Each front corner of a 52 g flying toy car has a level rotor, and this piece holds its motor, 7 mm across and 16 mm long, and guards a 41 mm propeller whose blades sweep 2 to 6 mm above the motor's face with 0.2 N of thrust. It reaches into the body through an opening 28 mm from the rotor's axis: 9.2 mm wide for the top 3.2 mm, then 4.9 mm wide down to 5.5 mm. Inside, from the opening's top edge, a post for a 1.4 mm screw, 2.9 mm across at its top and 3.1 mm at the depth of the fork's floor, stands 0.8 mm down at 32.5 mm from the axis, and a fork 4.8 mm wide has its floor 5.5 mm down on the car's centre line, at 37.5 mm. Two 0.6 mm leads run from the motor's lower end into the body, the floor is 26.4 mm below that edge, and 400,000 a year are needed.

Ring, spokes, motor cup and mounting arm are one polypropylene moulding, since every joint would add mass out at the corner. The ring is 45 mm across, 8.5 mm high and about 0.7 mm thick, and clears the blade tips by 1.3 mm.

Thrust makes 0.2 N x 28 mm = 5.6 N mm at the body. A tab fills the opening, and under it two walls, 5.5 mm deep with the tab's roof, run past the screw to the fork. Opening and fork take the moment, so the screw only keeps the arm down.

The spoke toward the body is deep and hollow below, which makes a channel for the leads. The two others, 0.8 mm thick, stay low out to 13 mm radius and rise from there to the ring.

Four crush ribs, 6.8 mm across, grip the 7 mm can, which is pushed in from below against a lip. The cup's windows let its heat out. It ends 3.1 mm above the floor.

CAD program (FreeCAD, mm):

```python
"""Front duct: the rotor's axis is the z axis, z = 0 is the ring's upper rim, 5.3 mm above the opening's top edge, and the body lies toward +x."""

import math
import FreeCAD as App
import Part
from FreeCAD import Vector

TRACK = 37.5  # centre line to each rotor
PP_WALL = 0.7
CUP_DRAFT, DRAFT = (math.tan(math.radians(a)) for a in (0.55, 0.7))
CLEAR = 1.6
MOTOR_L = 16
DUCT_R, DUCT_H = 22.5, 8.5
CUP_R, CUP_TOP, CUP_END, CUP_MOUTH = 5.1, -5.6, -28.6, 5.2
MOTOR_TOP = CUP_TOP - PP_WALL
CRUSH_D, CRUSH_END = 6.8, -17  # over the four ribs that grip the can
WINDOW_W, WINDOW_TOP, WINDOW_END, WINDOW_R = 3.2, -8.8, -13.4, 1
SPOKE_ANGLE = 120
SPOKE_TOP = ((4.7, -8), (13, -7.6), (22, -3.1))  # radius, z
SPOKE_UNDER = ((22, -DUCT_H), (21.4, -DUCT_H), (16.5, -10.8), (4.7, -10.8))
ARM_W, CHANNEL_W, GUIDE_R = 3.8, 2.3, 7.4
PINCH_R = 9
PINCH_W = 1.16
TAB_W, TAB_TOP, TAB_ROOF, CLIP_W, CLIP_OUT, CLIP_H = 9, -5.3, 0.8, 4, 1.9, 2.8
TAB_SCREW_X, TAB_WALL_X, BEAM_W, BEAM_FOOT, BEAM_END = 5, 6.5, 4.7, SPOKE_UNDER[-1][1], 0.1  # the tab's beam inside the body
ORIGIN, Z_DIR = Vector(0, 0, 0), Vector(0, 0, 1)


def polygon(points):
    """A closed wire through points in space."""
    points = [Vector(*p) for p in points]
    return Part.makePolygon(points + points[:1])


def skin(*outlines):
    """A solid through polygons in space."""
    return Part.makeLoft([polygon(o) for o in outlines], True, True)


def rib(x0, x1, y0, y1, root, tip, draft=DRAFT):
    """An upright block that has these sizes at its tip, and draft toward its root."""
    (x0, x1), (y0, y1) = sorted((x0, x1)), sorted((y0, y1))
    return skin(*([(x0 - g, y0 - g, z), (x1 + g, y0 - g, z), (x1 + g, y1 + g, z), (x0 - g, y1 + g, z)]
                  for z, g in ((root, abs(tip - root) * draft), (tip, 0))))


def spoke(width, low=0, drop=0):
    """A kinked spoke along +x, thickest along its lower edge."""
    outline = [*((r, z - drop) for r, z in SPOKE_TOP), *((r, z - low) for r, z in SPOKE_UNDER)]
    return skin(*([(r, side * (width / 2 - (z + DUCT_H) * DRAFT), z) for r, z in outline] for side in (-1, 1)))


def windows(start=2.6, end=CUP_R + 0.2):
    """The two openings in a motor cup, round at their lower ends."""
    opening = Part.makeBox(WINDOW_W, end - start, WINDOW_TOP - WINDOW_END, Vector(-WINDOW_W / 2, start, WINDOW_END))
    lower = [e for e in opening.Edges if e.BoundBox.ZMax < WINDOW_END + 0.1 and e.BoundBox.YLength > 1]
    opening = opening.makeFillet(WINDOW_R, lower)
    return [opening, opening.mirror(ORIGIN, Vector(0, 1, 0))]


def turned(profile):
    """A solid of revolution about the z axis, from points (radius, z)."""
    return Part.Face(polygon([(r, 0, z) for r, z in profile])).revolve(ORIGIN, Z_DIR, 360)


def duct_frame():
    """Ring, spokes and motor cup."""
    wall, split = PP_WALL, SPOKE_UNDER[-1][1]
    lean, foot = DUCT_H * DRAFT, CUP_R - (split - CUP_END) * CUP_DRAFT
    mouth, bore = foot - wall, foot - wall - (MOTOR_TOP - CUP_END) * CUP_DRAFT
    rim = turned([(DUCT_R - wall - 0.03, 0), (DUCT_R - wall - 0.03 - lean, -DUCT_H), (DUCT_R - lean, -DUCT_H), (DUCT_R, 0)])
    cup = turned([(CUP_MOUTH / 2, CUP_TOP), (CUP_R - 0.5, CUP_TOP), (CUP_R - 0.07, CUP_TOP - 0.45),
                  (CUP_R, split), (foot, CUP_END + 0.2), (foot - 0.15, CUP_END),
                  (mouth, CUP_END), (bore, MOTOR_TOP), (CUP_MOUTH / 2, MOTOR_TOP)])
    spokes = [spoke(wall + 0.1).rotated(ORIGIN, Z_DIR, side * SPOKE_ANGLE) for side in (-1, 1)] + [spoke(ARM_W)]
    frame = rim.multiFuse([cup] + spokes)
    # the channel of the leads, under the arm and between two fins on the cup
    frame = frame.multiFuse([rib(CUP_R - 0.7, GUIDE_R - 0.2, side * (CHANNEL_W / 2 + 0.2), side * (CHANNEL_W / 2 + 0.2 + wall), split + 0.3, CUP_END + 0.3)
                             for side in (-1, 1)])
    frame = frame.cut(spoke(CHANNEL_W, 1, wall + 0.1).common(rib(CUP_R, DUCT_R - wall - 0.25, -3, 3, -20, 0, 0)))
    frame = frame.cut(rib(3, CUP_R + 0.5, -CHANNEL_W / 2, CHANNEL_W / 2, CUP_END - 1, MOTOR_TOP - MOTOR_L + 0.3))
    # two ribs that pinch the leads, and the crush ribs that hold the can against the lip
    frame = frame.multiFuse([rib(PINCH_R, PINCH_R + wall, side * PINCH_W / 2, side * (CHANNEL_W / 2 + 0.2), SPOKE_TOP[0][1] - 0.3, split + 0.3)
                             for side in (-1, 1)])
    crush = rib(CRUSH_D / 2 + (MOTOR_TOP - CRUSH_END) * DRAFT, bore + 0.3, -wall / 2, wall / 2, MOTOR_TOP + 0.2, CRUSH_END)
    frame = frame.multiFuse([crush.rotated(ORIGIN, Z_DIR, 45 + 90 * k) for k in range(4)])
    for opening in windows():
        frame = frame.cut(opening)
    return frame.removeSplitter()


wall, half, beam, under = PP_WALL, TAB_W / 2, BEAM_W / 2, TAB_TOP - TAB_ROOF
screw, body, end = TRACK - TAB_SCREW_X, TRACK - TAB_WALL_X, TRACK - BEAM_END
ring = Part.makeCylinder(DUCT_R - wall / 2 - 0.1, 1 - BEAM_FOOT, Vector(0, 0, BEAM_FOOT - 1))
duct = duct_frame()
# the tab that keys into the body, with a small ornamental block above it and a rib in each corner
duct = duct.fuse(rib(DUCT_R - 1.5, body, -half, half, -DUCT_H, TAB_TOP).cut(ring))
duct = duct.multiFuse([rib(DUCT_R - 0.4, DUCT_R + CLIP_OUT - cut, cut - CLIP_W / 2, CLIP_W / 2 - cut, TAB_TOP - 0.2, TAB_TOP + CLIP_H - drop)
                       for cut, drop in ((0, 0.5), (0.45, 0))])
duct = duct.multiFuse([rib(DUCT_R - 0.8, DUCT_R + 0.5, side * (half - 0.3), side * (half + wall), -DUCT_H, TAB_TOP - 0.3).cut(ring)
                       for side in (-1, 1)])
duct = duct.cut(rib(DUCT_R + 0.1, body + 1, wall - half, half - wall, -DUCT_H - 1, under))
duct = duct.cut(rib(DUCT_R - 1.5, DUCT_R + 0.5, -CHANNEL_W / 2 + 0.05, CHANNEL_W / 2 - 0.05, -DUCT_H - 1, under))
# the arm's two walls run on at their full depth, under the ring and past the screw to the car's middle, where an end wall joins them
outline = [(body - 0.5, 0.1 - half), (body, 0.1 - half), (screw + 2, -beam - 0.1), (end + 0.07, -beam - 0.1),
           (end + 0.07, beam + 0.1), (screw + 2, beam + 0.1), (body, half - 0.1), (body - 0.5, half - 0.1)]
roof = Part.Face(polygon([(x, y, under) for x, y in outline])).extrude(Vector(0, 0, TAB_ROOF))
roof = roof.cut(Part.makeCylinder(CLEAR / 2, TAB_ROOF + 2, Vector(screw, 0, under - 1)))
duct = duct.fuse(roof)
run = ((DUCT_R - 0.4, ARM_W / 2 - 0.04), (DUCT_R + 2, ARM_W / 2 - 0.04), (screw - 3, beam), (end - 0.02, beam))
for side in (-1, 1):
    duct = duct.fuse(rib(SPOKE_UNDER[2][0] - 1, DUCT_R, side * (ARM_W / 2 - 0.04 - wall), side * (ARM_W / 2 - 0.04), 0.5 - DUCT_H, BEAM_FOOT - 0.01))
    duct = duct.fuse(skin(*([*((x, side * (y + g), z) for x, y in run), *((x, side * (y - wall - g), z) for x, y in run[::-1])]
                            for z, g in ((under + 0.3, (under + 0.3 - BEAM_FOOT) * DRAFT), (BEAM_FOOT, 0)))))
duct = duct.fuse(rib(end - wall, end, 0.2 - beam, beam - 0.2, under + 0.3, BEAM_FOOT))

result = duct.removeSplitter()
Part.show(result)
```
